- Half the V-0 insulating case of a 690 V busbar plug; 20,000 a year.
- Datum, mm: carrier plate's mid-plane (x, forward), seam (y), mid-height (z).
- Earthed plate, 1.5 thick: edge at y 20.75, from the top down to z −15. Clearance 14, creepage 16.
- Floating copper contact: lug 25 wide, z −6.8 to −2, leaves rearward, sinking to z −12.4 ahead of x −11, in a neck that ends at x 24.1. Upright finger from x 0.4 forward, z −2 to 13, out to y 12.2, its rivet heads to 13.4. Its front swings 1.2.
- The finger's heel pushes back with 120 N; the lug can push sideways with 500 N. A hand on the cable can push the lug forward or down with 200 N, at x −30.8.
- The bar's edge stops at x 41.7.
- M3 × 40 screws at x 7.7, z ±19.5, heads bearing 18.7 beyond the seam. Lock nuts 5.5 across flats, 4 high.
- The other half has 6.5 long oval spigots, 6 × 7.6, centred at x 8.5, and a rebate 1.35 wide, 5.2 deep round the live space.
- Pegs 2.5 thick, 2 long, at x 13.7, z ±25.3.

The case must insulate, pass V-0 and take knocks from the contact, so I mould it in glass-filled polyamide, PA6-GF30 V0. The tool opens square to the seam. Every pocket faces the seam or the outside, and the deep ones have 0.5° of draft.

The block is cored into three chambers. The middle one is live; partitions and 8.8 mm screw columns close it off. A lip, 1.15 mm thick and 5 mm high, enters the other half's rebate and lengthens the path through the seam. Sockets 6.8 mm deep take its spigots.

The 2.4 mm rear wall stops the finger's heel. The lug passage has 0.3 mm of side play and widens at its mouth, so a twisting lug bears 5.5 mm inside. A 2 mm web carries the boss's roof through the block to the nose.

Hexagon pockets, 5.75 mm across flats, keep the nuts from turning. They are 5.7 mm deep, so nut and screw end stay below the surface.

The part in build123d (millimetres):

```python
"""Nut shell. x runs from the block's rear face, 2.3 behind the carrier plate's mid-plane; y from the seam, z from mid-height."""

from math import cos, radians
from build123d import *

block_l, block_w, block_h = 16, 44, 60
nose_l, nose_w, nose_h = 28, 30, 35
boss_l, boss_w, boss_top, boss_bottom = 17, 30, 1, -9.5
step_l, step_bottom = 7.5, -15.5
corner_r, edge_r, root_r = 0.9, 0.6, 1
wall = 2.4
draft_angle = 0.5
play = 0.3  # beside the lug and behind the heel
roll_play = 0.6  # above and below lug and finger: the jaw follows a bar that leans 2 degrees
swing_play = 0.65  # beside finger and neck: the jaw floats 1.2 each way
groove_x, groove_w, groove_depth, groove_l = 2.3, 1.7, 1.5, 45  # for a carrier plate 1.5 thick
peg_d, peg_pitch = 2.7, 50.6  # holes for locating pegs of 2.5
lip_w = 1.15
lip_h = 5
lip_inset = 3
spigot_wall = 1
spigot_h = 6.5
spigot_play = 0.15
rib_w, inner_r, throat_r, knee_r, floor_r = 2, 0.6, 4.5, 3.4, 2
bearing_x = -11.5  # the lug bears only from here inward, so that its bolt's torque does not prise the boss open
screw_x, screw_pitch = 10, 39
screw_d = 3
screw_hole_d = 3.4
nut_seat_af, nut_seat_depth = 5.75, 5.7
column_d, pad_d, pad_depth, seat_floor = 8.8, 10, 4.5, 2.5
copper_t = 4.76
lug_w = 25
lug_top = -2
fold_l = 21
finger_h, finger_cant, heel_l = 15, 6, 2
crown_x = 50.5
crown_r = 16
bar_t = 5
cheek = block_w / 2
inner_depth = lug_w / 2 + play
nose_end = block_l + nose_l
core_shift = (block_l - screw_x - column_d / 2) / 2
screw_places = [(screw_x, side * screw_pitch / 2) for side in (1, -1)]
finger_plane = Plane(Pos(crown_x, bar_t / 2 + crown_r) * Rot(Z=-finger_cant) * Pos(0, -crown_r))
heel = (wall + play - finger_plane.origin.X) / cos(radians(finger_cant))
fold_start = heel + heel_l
fold_end = fold_start + fold_l


def on_finger(along, out, z=0):
    return finger_plane.from_local_coords((along, out, z))


def span(x0, x1, y0, y1, mode=Mode.ADD):
    with Locations(((x0 + x1) / 2, (y0 + y1) / 2)):
        Rectangle(x1 - x0, y1 - y0, mode=mode)


neck_front = on_finger(fold_end, copper_t).X + play
rib_x = neck_front + 2 * play
window_depth = on_finger(fold_end + 3 * play, copper_t).Y + swing_play


def drafted(sketch, start, end):
    """A sketch drawn out between two distances from the seam, narrowing on the way."""
    plane = Plane.XZ.offset(start)
    with BuildPart() as prism:
        with BuildSketch(plane):
            add(sketch)
        extrude(amount=end - start)
        draft(prism.faces().filter_by(Axis.Y, reverse=True), plane, draft_angle if end > start else -draft_angle)
    return prism.part


def shell_outside():
    """Half the housing as a solid: rear boss, nose and grooved block."""
    with BuildSketch() as boss:
        span(-boss_l, wall, boss_bottom, boss_top)
        span(-step_l, wall, step_bottom, boss_top)
        fillet(boss.vertices(), corner_r)
    with BuildSketch() as nose:
        span(block_l - wall, nose_end, -nose_h / 2, nose_h / 2)
        fillet(nose.vertices(), corner_r)
    with BuildSketch() as block:
        span(0, block_l, -block_h / 2, block_h / 2)
        fillet(block.vertices(), corner_r)
    with BuildPart() as body:
        for zone, width in (boss, boss_w), (nose, nose_w), (block, block_w):
            prism = drafted(zone.sketch, 0, width / 2)
            add(prism.fillet(edge_r, prism.faces().sort_by(Axis.Y)[0].edges()))
        front = body.faces().sort_by_distance((block_l, -nose_w / 2 - wall, 0))[0]
        fillet([e for e in front.edges() if abs(e.center().Z) <= nose_h / 2 and e.center().Y > -nose_w / 2 - wall], root_r)
        rear = body.faces().sort_by_distance((0, -boss_w / 2 - wall, 0))[0]
        fillet([e for e in rear.edges() if abs(e.center().Z) <= nose_h / 2 and -boss_w / 2 - wall < e.center().Y < -wall], root_r)
        with BuildSketch(Plane.XZ.offset(cheek)), Locations((groove_x, block_h / 2)):
            SlotOverall(2 * groove_l, groove_w, rotation=90)
        extrude(amount=-groove_depth, mode=Mode.SUBTRACT)
    return body.part


def rooms():
    """The hollows at the seam: lug passage, nose, and the block's three chambers."""
    with BuildSketch() as passage:
        span(-boss_l - wall, 2 * wall, lug_top - copper_t - roll_play, lug_top + roll_play)
        span(wall - step_l, 2 * wall, step_bottom + wall, lug_top + roll_play)
        floor, knee = passage.vertices().group_by(Axis.X)[1].sort_by(Axis.Y)
        fillet(knee, knee_r)
        fillet(passage.vertices().sort_by_distance(floor)[0], floor_r)
    with BuildSketch() as nose:
        span(screw_x, nose_end + wall, wall - nose_h / 2, nose_h / 2 - wall)
    with BuildSketch() as block:  # screw columns and partitions shut the live chamber off
        span(wall, block_l - wall, wall - block_h / 2, block_h / 2 - wall)
        fillet(block.vertices(), inner_r)
        with GridLocations(0, nose_h - wall, 1, 2):
            Rectangle(2 * block_l, wall, mode=Mode.SUBTRACT)
        with Locations(screw_places), Locations((column_d / 2, 0)):
            SlotOverall(2 * column_d, column_d, mode=Mode.SUBTRACT)
    return passage.sketch, nose.sketch, block.faces().sort_by(Axis.Y)


def column_cores(margin):
    """The hollows of both screw columns, grown by a margin."""
    with BuildSketch() as cores, Locations(screw_places):
        SlotCenterPoint((core_shift, 0), (0, 0), column_d - 2 * wall + 2 * margin)
    return cores.faces()


def half_shell(seat_depth, web_edge):
    """What both shells share."""
    passage, nose, chambers = rooms()
    with BuildSketch() as ribbed_nose:  # a rib across the nose stops the neck
        add(nose)
        span(rib_x, rib_x + rib_w, -nose_h / 2, nose_h / 2, Mode.SUBTRACT)
    with BuildSketch() as window:  # in that rib: guides the finger and ends its swing
        span(rib_x - wall, rib_x + rib_w + wall, lug_top - roll_play, lug_top + finger_h + roll_play)
    with BuildSketch() as pads:  # behind the groove and the screw seats
        span(0, groove_x + wall, block_h / 2 - groove_l - wall, block_h / 2)
        with Locations(screw_places):
            Circle(pad_d / 2)
    with BuildSketch() as web:  # carries the boss's roof through the block to the nose
        span(wall / 2, block_l + throat_r, boss_top - rib_w, boss_top)
    with BuildPart() as slot:  # the passage, relieved at its mouth
        add(drafted(passage, 0, lug_w / 2 + swing_play))
        with BuildSketch():
            Polygon((block_l, -inner_depth), (bearing_x, -inner_depth), (-boss_l, -boss_w / 2), (block_l, -boss_w / 2), align=None)
        extrude(amount=-block_h / 2, mode=Mode.SUBTRACT)
    core_depth = cheek - seat_depth - seat_floor
    with BuildPart() as cores:  # each ends in a funnel that leads the screw
        add([drafted(core, 0, core_depth) for core in column_cores(0)])
        with Locations(Plane.XZ), Locations(screw_places):
            Cone(core_depth, screw_d / 2, core_depth, align=(Align.CENTER, Align.CENTER, Align.MIN), mode=Mode.INTERSECT)
    outside = shell_outside()
    with BuildPart() as shell:
        add(outside)
        for chamber in chambers:
            pocket = drafted(chamber, 0, cheek - pad_depth)
            with BuildSketch(mode=Mode.PRIVATE) as floor:
                add(pocket.faces().sort_by(Axis.Y)[0].moved(Plane.XZ.offset(cheek - pad_depth).location.inverse()))
                add(pads.sketch, mode=Mode.SUBTRACT)
            add([pocket, drafted(floor.faces().sort_by(SortBy.AREA)[-1], cheek - pad_depth, cheek - wall)], mode=Mode.SUBTRACT)
        add(slot.part, mode=Mode.SUBTRACT)
        throat, mouth = (drafted(room, 0, inner_depth) for room in ribbed_nose.faces().sort_by(Axis.X))
        add([throat, drafted(window.sketch, 0, window_depth)], mode=Mode.SUBTRACT)
        add(mouth.fillet(inner_r, mouth.edges().group_by(Axis.Y)[0].filter_by(Axis.X).group_by(Axis.X)[-1]), mode=Mode.SUBTRACT)
        fillet(shell.edges().sort_by_distance((block_l - wall, -inner_depth, 0))[0], throat_r)
        add(drafted(web.sketch, cheek - wall, web_edge) & outside)
        add(cores.part, mode=Mode.SUBTRACT)
        with Locations(Plane.XZ), Locations(screw_places):
            Hole(screw_hole_d / 2)
        with Locations(Plane.YZ.offset(block_l)), GridLocations(0, peg_pitch, 1, 2):
            Hole(peg_d / 2, wall + play)
    return shell.part


def live_room(margin):
    """The outline of everything live at the seam, grown by a margin."""
    passage, nose, chambers = rooms()
    with BuildSketch() as room:
        add([passage, nose, chambers[1]])
        span(lip_inset - boss_l, nose_end - lip_inset, -block_h / 2, block_h / 2, Mode.INTERSECT)
        offset(amount=margin, kind=Kind.INTERSECTION)
    return room.sketch


passage, nose, chambers = rooms()
with BuildSketch() as seats, Locations(screw_places):
    RegularPolygon(nut_seat_af / 2, 6, major_radius=False)
with BuildSketch() as lips:
    add(live_room(lip_w))
    add([passage, nose, *chambers], mode=Mode.SUBTRACT)
with BuildPart() as shell:
    add(half_shell(nut_seat_depth, inner_depth + play).mirror(Plane.XZ))
    add([drafted(socket, 0, -spigot_h - play) for socket in column_cores(spigot_wall + spigot_play)], mode=Mode.SUBTRACT)
    add([drafted(lip, 0, lip_h) for lip in lips.faces()])
    add([drafted(seat, -cheek, nut_seat_depth - cheek) for seat in seats.faces()], mode=Mode.SUBTRACT)

result = shell.part
```
